Design the ramp of a small combat robot that slides under opponents whose lower edge is only 1 mm off the floor. One robot is being built.

Measure s up the slope from the lip, on the upper face, and y from the centre line. The ramp is 86 mm wide at the lip.

- Base board: glued to the ramp's underside between s 3.0 and 5.1. Its own underside lies at 19° to the ramp and, carried forward, passes 0.3 mm below the upper face at s 0. Nothing may hang below that plane.
- Battery: a rounded cell, radius 4.3 mm, supports the underside at s 25.5, from y −25 to 19.
- Rubber band, 4.4 mm wide: crosses the ramp and turns down its sides at y ±35.3, between s 22.5 and 26.9. It pulls down and rearwards.
- Two spring clips, made to grip 1 mm: pushed in from the sides at s 27.8, as far as y ±30.5, to keep the band in place.

An opponent rests on it with 1.5 N.

The clips want 1 mm, and 1 mm card is stiff enough. Held at lip and battery, the ramp sees 1.5 × 25.5 / 4 = 9.6 N mm. Over the 76 mm left beside the oval hole that makes 0.8 MPa.

The outline is cut by laser. The underside of the lip is then sanded at 19° over the first 2 mm, down to a 0.3 mm edge. This brings it flush with the base's underside, so the lip can lie on the floor and pass under a 1 mm gap.

By s 22.5 the sides have narrowed to y ±35.3 to seat the band. Behind the band, at s 27, each side steps out again by 1.5 mm. That is the hook that takes the rearward pull. The ears carrying the hooks run on to s 29.5, which gives each clip 2.5 mm of card to hold. Between the ears the top edge stops at s 25.5, on the battery. It also has a round notch 10.5 mm wide.

CAD program (CadQuery, mm):

```python
"""Ramp. It runs out past the base to the floor."""

from math import radians, tan
import cadquery as cq

CARD_T = 1
RAMP_ANGLE = 19
LAND = 0.3
BEVEL_L = (CARD_T - LAND) / tan(radians(RAMP_ANGLE))
WEDGE_HALF = 43
WAIST_HALF = 35.3
WEDGE_BAND_S = 22.5
WEDGE_BAND_W = 4.4
RAMP_L, EAR_S = 25.5, 29.5
HOOK_S, HOOK_HALF = WEDGE_BAND_S + WEDGE_BAND_W + 0.1, WAIST_HALF + 1.5  # the band pulls against a hook on each ear
RAMP_EDGE = [(0, WEDGE_HALF), (19.5, WEDGE_HALF), (WEDGE_BAND_S, WAIST_HALF), (HOOK_S, WAIST_HALF), (HOOK_S, HOOK_HALF), (EAR_S, HOOK_HALF), (EAR_S, 30), (RAMP_L, 26)]
OVAL_AT, OVAL_ANGLE, OVAL_L, OVAL_W = (16, 9), 72, 11, 5
NOTCH_S, NOTCH_Y, NOTCH_D = 24, -17.5, 10.5  # a round notch in the ramp's top edge, under the band


def both_sides(edge):
    """A card's corners, from its one edge."""
    return [(x, -y) for x, y in edge] + edge[::-1]


card = (
    cq.Workplane("XY")
    .polyline(both_sides(RAMP_EDGE))
    .close()
    .extrude(-CARD_T)
    .pushPoints([OVAL_AT])
    .slot2D(OVAL_L, OVAL_W, OVAL_ANGLE)
    .cutBlind(-CARD_T)
    .pushPoints([(NOTCH_S + NOTCH_D / 2, NOTCH_Y)])
    .slot2D(2 * NOTCH_D, NOTCH_D)
    .cutBlind(-CARD_T)
)

# the lip's bevel, flush with the base's underside
bevel = (
    cq.Workplane("XZ")
    .polyline([(0, -CARD_T), (BEVEL_L, -CARD_T), (0, -LAND)])
    .close()
    .extrude(WEDGE_HALF, both=True)
)

result = card.cut(bevel)
```
